- Job: the hard front of an appliance connector, which enters the inlet and houses three spring contacts.
- Datum: its front face and centre. Outline 22.5 to 23 by 15.3 to 15.8 mm, upper corners cut 4.8, lower ones rounded 2.5; at least 18 long.
- Inlet pins, 2 wide and 4 high, at 7 to either side and 2 below centre, and at 2 above it (earth).
- Each contact: a channel 3.5 wide from 10.9 to 16.9 mm deep, reaching 3.3 from the pin's centre on its roof side and 3.7 on the other. Roofs face up for earth, down for the rest. Arms reach forward to 4.3 deep; lips travel to 4.3 wide and must go little further.
- A cover 19.5 x 11.1, upper corners cut 3.3, lower ones rounded 1.5, is pressed in from behind, from 17 to 19.5 deep, notched 6.2 wide over each roof, from 1.4 off the pin's centre outward.
- A soft PVC grip is moulded on behind and may pull with 133 N. PVC doesn't bond here.
- Live parts beyond a finger's reach; 70 °C.
- 2,000,000 a year.

Flame-retardant PA6 keeps its shape beside the springs at 70 °C. Face and cavities are one injection moulding, so no joint opens toward the user.

The nose is 23 x 15.8 mm at its rear, the upper limit, so tolerances there may only go down. It is 19.5 long, with 0.5° of draft. The 3 mm face has openings of 2.5 x 5, flared by 0.5 mm to catch the pins. A finger can't enter them.

Cavities 4.7 mm wide stop the lips about 0.2 mm past their travel. Grooves guide each channel with 0.1 mm of play and end at 10.8 mm, which holds the contact against a forward pull. Corings even out the walls.

Behind the nose a 5 mm skirt lengthens the path from the grip's seam to live metal. PVC flows through its three windows, each 5 x 3 mm, and locks there: 133 N / 45 mm² = 3 MPa of shear. Slides form the windows.

CAD program (CadQuery, mm):

```python
"""Insert body."""

import math
import cadquery as cq

DRAFT = 0.5
EDGE = 0.5
STRIP_T = 0.5
LEAD_IN = 0.3
NOSE, NOSE_L = (23, 15.8, 4.8, 2.5), 19.5  # width, height, chamfer, radius
POLE_PITCH, EARTH_OFFSET, OPENING_W, OPENING_H, FUNNEL = 14, 4, 2.5, 5, 0.5
SOCKETS = {"Line": (POLE_PITCH / 2, -EARTH_OFFSET / 2, 180), "Neutral": (-POLE_PITCH / 2, -EARTH_OFFSET / 2, 180), "Earth": (0, EARTH_OFFSET / 2, 0)}  # y, z, the contact's turn
FOLD_R = 1
CHANNEL_W = 2.5
CHANNEL_X = -16.9
FORK_X = -10.9
ROOF_Z = 2.8
ARM_RELIEF = 1.8
FACE_T, PLAY, CAVITY_W, CAVITY_Z, NOTCH_W, NOTCH_Z = 3, 0.1, 4.7, (-3.9, 1.2), 6, 1.5  # the cavity's sides stop the lips 0.2 past their travel
CORINGS = [
    [(3.9, 3.3), (7.8, 3.3), (6, 5.1), (3.9, 5.1)],
    [(-3.9, 5.1), (-6, 5.1), (-7.8, 3.3), (-3.9, 3.3)],
    [(-3.2, -5.1), (3.2, -5.1), (3.2, -3.3), (-3.2, -3.3)],
]  # y, z
RECESS, SKIRT_INSIDE, SKIRT_OUTSIDE = (19.4, 11, 3.3, 1.5), (19.6, 12.6, 3.9, 1.5), (22.2, 15, 4.6, 2.5)  # as NOSE
SKIRT_L, WINDOW_L, WINDOW_W, WINDOWS = 5, 3, 5, [(5, 3.5), (-5, 3.5), (0, -3.5)]  # y, and the z from which each is cut outward
COVER_X = CHANNEL_X - PLAY


def rounded(points, radius, corners=None):
    """A polygon across x, through points (y, z), with the selected corners rounded."""
    wire = cq.Wire.makePolygon([cq.Vector(0, y, z) for y, z in points], close=True)
    return wire.fillet2D(radius, cq.Workplane(obj=wire).vertices(corners).vals())


def drafted(outline, x, length, taper):
    """The outline extruded from x along the x axis, narrowing by taper."""
    end = outline.offset2D(-abs(length) * math.tan(math.radians(taper)), "intersection")[0]
    sections = [
        outline.moved(cq.Location(cq.Vector(x, 0, 0))),
        end.moved(cq.Location(cq.Vector(x + length, 0, 0))),
    ]
    return cq.Workplane(obj=cq.Solid.makeLoft(sections))


def at_seats(tool):
    """The tool at each of the sockets, with the contact's turn."""
    return cq.Workplane("XY").newObject(
        [tool.rotate((0, 0, 0), (1, 0, 0), turn).translate((0, y, z)).val() for y, z, turn in SOCKETS.values()]
    )


def keyed_outline(width, height, corner, radius):
    """The C13 outline: two chamfers above, two radii below."""
    y, z = width / 2, height / 2
    points = [(-y, -z), (y, -z), (y, z - corner), (y - corner, z), (corner - y, z), (-y, z - corner)]
    return rounded(points, radius, "<Z")


def arch(leg, grow=0):
    """The room under a channel's roof, down to leg below its folds."""
    y, top = CHANNEL_W / 2 + grow, ROOF_Z + grow
    bottom = top - (FOLD_R + leg + grow)
    return rounded([(-y, bottom), (y, bottom), (y, top), (-y, top)], FOLD_R + grow, ">Z")


def notches():
    """Where the contacts' necks pass the cover."""
    notch = (
        cq.Workplane("XY")
        .box(NOSE_L + COVER_X, NOTCH_W, NOTCH_W, centered=(False, True, False))
        .translate((-NOSE_L, 0, NOTCH_Z))
    )
    return at_seats(notch)


def window(y, z, height=NOSE[1] / 2):
    """A window through the skirt, from z outward."""
    middle = z + math.copysign(height / 2, z)
    return cq.Workplane("XY").box(WINDOW_L, WINDOW_W, height).translate((-NOSE_L - WINDOW_L / 2, y, middle))


def openings():
    opening = cq.Workplane("YZ").rect(OPENING_W, OPENING_H).val()
    funnel = drafted(opening, -FACE_T, FACE_T, -DRAFT).union(drafted(opening, -FUNNEL, FUNNEL, -45))
    return at_seats(funnel)


def cavities():
    opening = cq.Workplane("YZ").rect(OPENING_W, OPENING_H).val()
    y, (bottom, top) = CAVITY_W / 2, CAVITY_Z
    room = rounded([(-y, bottom), (y, bottom), (y, top), (-y, top)], PLAY)
    length = COVER_X + FACE_T
    return at_seats(drafted(opening, -FACE_T, length, -DRAFT).union(drafted(room, -FACE_T, length, -DRAFT)))


def recess():
    outline = keyed_outline(*RECESS).moved(cq.Location(cq.Vector(COVER_X, 0, 0)))
    room = cq.Solid.extrudeLinear(outline, [], cq.Vector(-NOSE_L - COVER_X, 0, 0))
    return cq.Workplane(obj=room).cut(notches())


def insert_blank():
    """The nose, and a skirt that keeps live metal 5 from the seam behind it. The PVC runs through the skirt's windows and locks the nose to the grip."""
    blank = drafted(keyed_outline(*SKIRT_OUTSIDE), -NOSE_L, -SKIRT_L, DRAFT)
    blank = blank.cut(drafted(keyed_outline(*SKIRT_INSIDE), -NOSE_L, -SKIRT_L, -DRAFT))
    for y, z in WINDOWS:
        blank = blank.cut(window(y, z))
    blank = blank.union(drafted(keyed_outline(*NOSE), -NOSE_L, NOSE_L, DRAFT))
    return blank.faces(">X").edges().chamfer(LEAD_IN)


def make_insert_body():
    # Face and cavities are one piece. The nose stands in a holder outside the mould's cavity while the PVC grip is moulded on, so no melt presses on its walls
    body = insert_blank().cut(openings()).cut(cavities())
    for points in CORINGS:
        body = body.cut(drafted(rounded(points, EDGE), -FACE_T, COVER_X + FACE_T, -DRAFT))
    # grooves that guide the contacts' channels, and end in their forward stops
    groove = drafted(arch(ARM_RELIEF, STRIP_T + PLAY), FORK_X + PLAY, -NOSE_L - FORK_X - PLAY, -DRAFT)
    return body.cut(at_seats(groove)).cut(recess())


result = make_insert_body()
```
